Neighbouring axles of a running toy must turn the same way at the same speed. This gear passes the drive between them.
- It turns freely on a fixed steel pin, 1.0 mm across. The pin is clear for 3.0 mm between a chassis boss 3.1 mm across and the underside of a head 2 mm across.
- The gears on both sides have 28 teeth, module 0.35, 20 degree pressure angle, and are 1.5 mm wide. Their axes lie 8.4 mm from the pin, and their outer faces 0.7 mm inside the head's underside.
- Each mesh needs 0.1 mm of backlash, half of it from this gear.
- Speed is about 510 rpm, both ways, without oil and open to room dust.
- If an end axle jams, 5.2 mN m reaches its gear.
- One million a year.

The centre distance fixes the teeth: 2 x 8.4 / 0.35 = 48, less 28, leaves 20. Acetal runs dry on steel and, at this light load, against itself, and injection moulding gives finished teeth.

A jam puts 5.2 / 4.9 = 1.1 N on a tooth. The teeth are longer than standard ones and thinned for backlash: each stands 0.91 mm high on a root 0.51 mm thick. With the whole load at its tip that is 6 x 1.1 x 0.91 / (1.5 x 0.51 x 0.51) = 15 MPa, which is light for acetal, so the face needs to be no wider than its neighbours' 1.5 mm.

The hub is longer than the teeth. At 2.6 mm it fills the pin's clear length except for 0.2 mm at each end. With 0.1 mm of play in the 1.1 mm bore, this length limits the tilt to about 2 degrees; a bore only as long as the teeth would allow nearly 4.

The hub stands out 0.5 mm toward the head and 0.6 mm toward the boss, which lines the teeth up with both neighbours. It is 3.2 mm across.

The part in build123d (millimetres):

```python
"""Idler. z = 0 is the outer face of the teeth, and z points toward the pin's head."""

import math
from build123d import *

HIGH = (Align.CENTER, Align.CENTER, Align.MAX)
SIDES = (1, -1)  # left, right
PRESSURE_ANGLE = 20
ADDENDUM, DEDENDUM = 1.1, 1.5  # modules, to DIN 58400: with all play taken up, the contact ratio is still over 1.2
BACKLASH = 0.1  # of a mesh; half of it comes off this gear
TRAIN_MODULE = 0.35
IDLER_TEETH = 20
GEAR_W = 1.5
IDLER_HUB_D, IDLER_HUB_OUT, IDLER_HUB_IN = 3.2, 0.5, 0.6
RUN = 0.1  # play of the gear on its pin; the pin's far end, knurled to hold in the chassis, passes through the bore
LEAD_IN = 0.2
IDLER_PIN = (1, 6.2, 2, 0.8)  # shank, its length, head, its height


def polar(radius, angle):
    return Vector(radius * math.cos(math.radians(angle)), radius * math.sin(math.radians(angle)))


def teeth(module, count, thinning, shift=0, dedendum=DEDENDUM):
    """The outline of an involute spur gear with a tooth on +x; thinning is its share of the backlash."""
    pitch_r = module * count / 2
    base_r, tip_r, root_r = pitch_r * math.cos(math.radians(PRESSURE_ANGLE)), pitch_r + module * (ADDENDUM + shift), pitch_r - module * (dedendum - shift)

    def involute(radius):
        angle = math.acos(min(base_r / radius, 1))
        return math.tan(angle) - angle

    def half_tooth(radius):
        thickness = module * (math.pi / 2 + 2 * shift * math.tan(math.radians(PRESSURE_ANGLE))) - thinning
        return math.degrees(thickness / 2 / pitch_r + involute(pitch_r) - involute(radius))

    start_r = max(base_r, root_r)
    radii = [start_r + (tip_r - start_r) * share for share in (0, 0.1, 0.3, 0.6, 1)]
    with BuildSketch() as outline:
        with BuildLine():
            for k in range(count):
                middle = 360 * k / count
                rising, falling = (Spline([polar(r, middle + way * half_tooth(r)) for r in radii]) for way in SIDES[::-1])
                Line(rising @ 1, falling @ 1)
                Polyline(*[polar(r, middle + half_tooth(r)) for r in sorted({start_r, root_r}, reverse=True)], *[polar(r, middle + 360 / count - half_tooth(r)) for r in sorted({start_r, root_r})])
        make_face()
    return outline.sketch


def bore(d, z0, z1):
    """A through bore along z with a lead-in at its lower end."""
    with BuildPart() as hole:
        with BuildSketch(Plane.XZ):
            Polygon((0, z0), (d / 2 + LEAD_IN / 2, z0), (d / 2, z0 + LEAD_IN), (d / 2, z1), (0, z1), align=None)
        revolve(axis=Axis.Z)
    return hole.part


with BuildPart() as gear:
    extrude(teeth(TRAIN_MODULE, IDLER_TEETH, BACKLASH / 2), amount=GEAR_W, dir=(0, 0, -1))
    with Locations((0, 0, IDLER_HUB_OUT)):
        Cylinder(IDLER_HUB_D / 2, IDLER_HUB_OUT + GEAR_W + IDLER_HUB_IN, align=HIGH)
    add(bore(IDLER_PIN[0] + RUN, -GEAR_W - IDLER_HUB_IN, IDLER_HUB_OUT), mode=Mode.SUBTRACT)

result = gear.part
```
